Inside a quadcopter's belly, one frame must house the cell, carry the flight board and hold down three loose parts. From the body's middle at its seam, nose toward −y, four 3.6 mm posts end at z −9.4, at x ±15.5, y −15 and 13 mm. The board's underside belongs at z −2, and socket pins reach down to z −4.6 at x ±7.4 and ±9.4, y 16.2. The cell is 20 × 40 × 8 mm, at times 42 long and 9 thick, and is put in from below through a door whose inner face is at z −18.8. Its plug and socket, 6.4 × 4.4 × 13 mm, lie on top of it. The socket hangs on a pigtail of two 1.3 mm leads, which come down from the board at x ±2.3, y 17.6. Soft foam takes up the cell's play: 2 mm thick on the door, 4 mm on the frame's front wall. The frame must also clear the door's two side flanges (x ±10.55 to 11.55, up to 6 mm high), its two horns (x ±8.6 to 13.8), which swing within 5.2 mm of the hinge's axis, and its catch, 11 mm wide, which rises to z −8 behind y 23.7. To be held down are the door's 3 mm hinge pins (y −25.6, z −17.4, x ±13.8 to 16), a switch (x −15.2, y 23.4, top at z −15.5) and a camera socket (x 16, y −20.2, top at z −10.5). Yearly need: 100,000.

The frame is an ABS moulding with 1 mm walls, open below. Its roof rests on the four posts, and four tubes on the roof lift the board to z −2, so the board's own screws hold everything.

The cell space is 21.2 × 43 × 9.4 mm, enough for the longest and thickest cell, which squeezes the foam to 1 mm at its end and 0.4 mm under it. End stops with a slanted lead-in guide the cell as it goes in. The middle of the roof is raised into a pocket 14.8 mm wide and 4.5 mm high. Plug and socket lie there, and the ledges left on either side bear on the cell's edges.

The pocket's top reaches z −3.9, so the rear socket pins would run into it. Two notches in its shoulders go down to z −5.6 and clear them by 1 mm below and 0.75 mm at the sides. The pocket's ceiling is at z −4.9, so plain notches would break through it: the bare pins at x ±7.4 would end only 0.3 mm above the room for the battery's leads, and could chafe one and short the cell. Each notch therefore has a 1 mm wall of its own, below it and on its inner, front and rear sides, down to z −6.6; that leaves 2.8 mm of height for the 1.3 mm leads. With 1 mm at the pins' sides too, the inner wall would run into the cell's outer lead, which leaves the plug at x 4.6; now it passes that lead by 0.1 mm. Pads and ribs under the roof end just above hinge pins, switch and camera socket and trap them without further screws. Side notches let their leads slip in.

The model, in FreeCAD:

```python
"""Battery bay. Open below; ledges hold the cell by its edges, so that its middle may swell. It carries the board, and traps the door's pins, the switch and the camera socket"""

import math
import FreeCAD as App
import Part
from FreeCAD import Vector

WALL, RIB, DRAFT = 0.9, 0.9, 0.6
BELLY = -20
CLEAR = 1.9
BOSS = 3.6
HATCH_REAR = 28.85
DOOR_T = 1.2
DOOR_PLAY = 0.2
HINGE_Y = -25.6
HINGE_R = 2.6
HINGE_PIN = 3
HINGE_REACH = 16
HINGE_Z = BELLY + HINGE_R
HORN_FROM = 8.6
HORN_TO = 13.8
FLANGE_H = 6
CATCH_W = 11
BAY_W, BAY_L, BAY_H, BAY_FRONT, BAY_WING, BAY_WALL = 21.2, 43, 9.4, -22.4, 18, 1      # room for an 802040 pouch at its longest, and swollen by an eighth
BAY_BOTTOM, BAY_ROOF, BAY_LEAD = BELLY + DOOR_T + 0.05, BELLY + DOOR_T + BAY_H, 2.5
POCKET_W, POCKET_FRONT, POCKET_REAR, POCKET_TOP = 14.8, -14, 19, BAY_ROOF + 4.5      # over the cell: the plug and its leads are tucked in here
SOCKET_AT = (3.6, 0)
PLUG_GRIP = 6
SUPPLY_D = 1.3
SWITCH_AT = (-15.2, 23.4)
SWITCH_W = 3.7
SWITCH_L = 8.7
SWITCH_H = 3.6
SWITCH_PITCH = 2.5
JACK_AT = (16, -20.2)
JACK_L = 5.6
JACK_H = 9.5
BOARD_Y = -1
BOARD_Z = -2
BOARD_T = 0.8
BOARD_SCREWS = [(x, y) for x in (-15.5, 15.5) for y in (-14, 14)]      # from the board's middle
PH, PICO = 2, 1.25             # pitches of JST PH and Molex PicoBlade
PIN_TAILS = {PH: 3.4, PICO: 2.3}      # under the bodies of JST B2B-PH-K and Molex 53047
PIN_ROOM, PIN_RELIEF_W, PIN_RELIEF_DRAFT = 1, 2, 5      # the bay's reliefs under the rear motor sockets; any wider, and their walls would touch the cell's outer lead
QUARTERS = ((-1, -1), (1, -1), (1, 1), (-1, 1))
MOTOR_SOCKETS = [(8.4 * x, 17.2 * y, 0 if y > 0 else 180) for x, y in QUARTERS]
POWER_PADS = ((-2.3, 18.6), (2.3, 18.6))


def slope(degrees):
    return math.tan(math.radians(degrees))


def post(d, root, tip, at=(0, 0), draft=DRAFT):
    """An upright boss or core pin: d across at its tip, wider toward its root by the draft."""
    h = abs(tip - root)
    return Part.makeCone(d / 2 + h * slope(draft), d / 2, h, Vector(*at, root), Vector(0, 0, tip - root))


def rib(x0, x1, y0, y1, root, tip, draft=0.5):
    """An upright rib or pad: that size at its tip, wider toward its root by the draft."""
    def outline(z, e):
        corners = [(x0 - e, y0 - e), (x1 + e, y0 - e), (x1 + e, y1 + e), (x0 - e, y1 + e), (x0 - e, y0 - e)]
        return Part.makePolygon([Vector(x, y, z) for x, y in corners])
    return Part.makeLoft([outline(root, abs(tip - root) * slope(draft)), outline(tip, 0)], True, True)


def block(x0, x1, y0, y1, z0, z1):
    return Part.makeBox(abs(x1 - x0), abs(y1 - y0), abs(z1 - z0), Vector(min(x0, x1), min(y0, y1), min(z0, z1)))


def rounded(w, l, r, at, z):
    """A plate as thick as the bay's walls, w by l about its middle, with rounded corners."""
    plate = Part.makeBox(w, l, BAY_WALL, Vector(at[0] - w / 2, at[1] - l / 2, z))
    return plate.makeFillet(r, [e for e in plate.Edges if e.BoundBox.ZLength > BAY_WALL / 2])


def side_rib(x0, x1, corners, root, tip):
    """A drafted rib along y, cut to an outline of (y, z) corners."""
    ys = [y for y, _ in corners]
    outline = Part.Face(Part.makePolygon([Vector(min(x0, x1) - 1, y, z) for y, z in corners + corners[:1]]))
    return rib(*sorted((x0, x1)), min(ys), max(ys), root, tip).common(outline.extrude(Vector(abs(x1 - x0) + 2, 0, 0)))


BOARD_BOSSES = [(x, BOARD_Y + y) for x, y in BOARD_SCREWS]


def lead_pocket():
    """The room over the cell in which the battery plug lies; it is open below and to the rear."""
    return rib(-POCKET_W / 2, POCKET_W / 2, POCKET_FRONT, POCKET_REAR + 1, BAY_ROOF, POCKET_TOP, 1)


def pin_reliefs(more=0):
    """Two notches in the shoulders of the lead pocket clear the pins of the rear motor sockets; with more: the notches and the walls round them"""
    floor, half = BOARD_Z + BOARD_T - PIN_TAILS[PH] - PIN_ROOM - more, PIN_RELIEF_W / 2 + more
    return [rib(x - PH / 2 - half, x + PH / 2 + half, BOARD_Y + y - half, BOARD_Y + y + half, BOARD_Z, floor, PIN_RELIEF_DRAFT) for x, y, _ in MOTOR_SOCKETS if y > 0]


def lead_slot(x, y):
    """A slot through the pocket's roof, round at its front end (x, y) and open to the rear."""
    r, z = (SUPPLY_D + 0.2) / 2, POCKET_TOP
    end = Part.Arc(Vector(x - r, y, z), Vector(x, y - r, z), Vector(x + r, y, z)).toShape()
    sides = Part.makePolygon([Vector(x + r, y, z), Vector(x + r, y + 4, z), Vector(x - r, y + 4, z), Vector(x - r, y, z)])
    return Part.Face(Part.Wire([end] + sides.Edges)).extrude(Vector(0, 0, BAY_WALL))


top, x, rear, (sx, sy), (jx, jy) = BAY_ROOF + BAY_WALL, BAY_W / 2, HATCH_REAR - 0.4, SWITCH_AT, JACK_AT
front, stop, over = BAY_FRONT - BAY_WALL, BAY_FRONT + BAY_L, BELLY + DOOR_T + 0.8
side = [(front, BAY_ROOF - 1), (front + 2.5, over + FLANGE_H + 0.05), (stop + 2, over + FLANGE_H / 3), (rear - 0.2, BAY_ROOF - 2), (rear - 0.2, BAY_ROOF), (front, BAY_ROOF)]
end_stop = [(stop - 0.2, BAY_ROOF), (stop - 0.2, BAY_BOTTOM + 1.4 * BAY_LEAD), (stop + 0.7, BAY_BOTTOM), (stop + 2, BAY_BOTTOM), (stop + 2, BAY_ROOF)]
brace = [(HINGE_Y - 1, top), (BOARD_BOSSES[0][1], top), (BOARD_BOSSES[0][1], BOARD_Z - 2), (jy, BOARD_Z - 2.5), (HINGE_Y - 1, top + 1.5)]

bay = rounded(2 * BAY_WING + 0.4, BOARD_BOSSES[-1][1] + 2.6 - HINGE_Y + 1.6, 2, (0, (HINGE_Y - 1.6 + BOARD_BOSSES[-1][1] + 2.6) / 2), BAY_ROOF)
bay = bay.multiFuse([
    block(-x - BAY_WALL - 0.2, x + BAY_WALL + 0.2, front, rear, BAY_ROOF, top),
    block(sx - 1.4, sx + SWITCH_W + 0.6, BOARD_BOSSES[-1][1], rear, BAY_ROOF, top),
]).removeSplitter()
bay = bay.cut([
    rounded(4.8, 2 * SWITCH_PITCH + 1.2, 1, (sx - 1.2, sy), BAY_ROOF),      # the leads of switch and camera socket slip into notches from the side
    rounded(6, 2 * PICO + 1.2, 0.5, (jx + 2.3, jy), BAY_ROOF),
    rounded(BAY_W - 4, 4.5, 2, (0, (BAY_FRONT + POCKET_FRONT - BAY_WALL) / 2), BAY_ROOF),
    block(-(CATCH_W + 1) / 2, (CATCH_W + 1) / 2, POCKET_REAR, POCKET_REAR + 20, BAY_ROOF, top),
] + [rounded(2 * (BAY_WING - x - BAY_WALL - 0.2), 22, 3, (s * (BAY_WING + 0.2), BOARD_Y), BAY_ROOF) for s in (-1, 1)])

bay = bay.fuse(rib(-POCKET_W / 2 - BAY_WALL, POCKET_W / 2 + BAY_WALL, POCKET_FRONT - BAY_WALL, POCKET_REAR - 0.2, top, POCKET_TOP + BAY_WALL, 1))
bay = bay.cut(lead_pocket().cut(pin_reliefs(BAY_WALL)))      # leaves walls between the motor pins and the battery's leads
bay = bay.cut(pin_reliefs())
# two slots guide the pigtail, so that it bends clear of its solder; two windows save weight
bay = bay.cut([lead_slot(px, py + BOARD_Y) for px, py in POWER_PADS]
              + [rounded(POCKET_W - 2, 8, 2, (0, y), POCKET_TOP) for y in (POCKET_FRONT + 5, SOCKET_AT[1] + PLUG_GRIP + 3)])

bay = bay.multiFuse([side_rib(s * x, s * (x + BAY_WALL), side, BAY_ROOF, BAY_BOTTOM) for s in (-1, 1)])
bay = bay.multiFuse([rib(0.9 - HORN_FROM, HORN_FROM - 0.9, front, BAY_FRONT, BAY_ROOF, BAY_BOTTOM), block(-x - 0.3, x + 0.3, front, BAY_FRONT, BAY_ROOF, BAY_ROOF - 1)])
for s in (-1, 1):      # the cell's end stops, with a lead-in
    bay = bay.fuse(rib(*sorted((s * (x - 3.8), s * (x - 0.8))), stop, stop + 1.7, BAY_ROOF, BAY_BOTTOM).common(side_rib(s * (x - 4), s * x, end_stop, BAY_ROOF, BAY_BOTTOM)))
    bay = bay.fuse(rib(*sorted((s * (x - 1.5), s * (x + 0.5))), stop + 0.1, stop + 1.1, BAY_ROOF, over + FLANGE_H / 2))
bay = bay.multiFuse([rib(*sorted((s * (HORN_TO + 0.4), s * (HINGE_REACH + 0.2))), HINGE_Y - 1.3, HINGE_Y + 1.9, BAY_ROOF, HINGE_Z + HINGE_PIN / 2 + DOOR_PLAY) for s in (-1, 1)])
bay = bay.multiFuse([side_rib(s * (jx - 2), s * (jx - 2 + RIB), brace, top, BOARD_Z) for s in (-1, 1)])
bay = bay.multiFuse([rib(sx - 1, -x - BAY_WALL + 0.2, y - 0.5, y + 0.5, BAY_ROOF, BELLY + WALL + SWITCH_H + 0.05) for y in (sy - SWITCH_L / 2 + 0.6, sy + SWITCH_L / 2 - 0.6)])
jack_top = BELLY + JACK_H + 0.05      # pads that take the push of the camera's plug
bay = bay.multiFuse([rib(jx - 2, jx - 0.8, jy - JACK_L / 2 + 0.2, jy + JACK_L / 2, BAY_ROOF, jack_top)] + [rib(jx - 1.5, jx + 1.5, y - 0.5, y + 0.5, BAY_ROOF, jack_top) for y in (jy - 2.4, jy + 2.4)])
bay = bay.multiFuse([post(BOSS + 0.4, top, BOARD_Z, at) for at in BOARD_BOSSES])
bay = bay.cut([post(CLEAR, BOARD_Z, BAY_ROOF, at) for at in BOARD_BOSSES])

result = bay.removeSplitter()
Part.show(result)
```
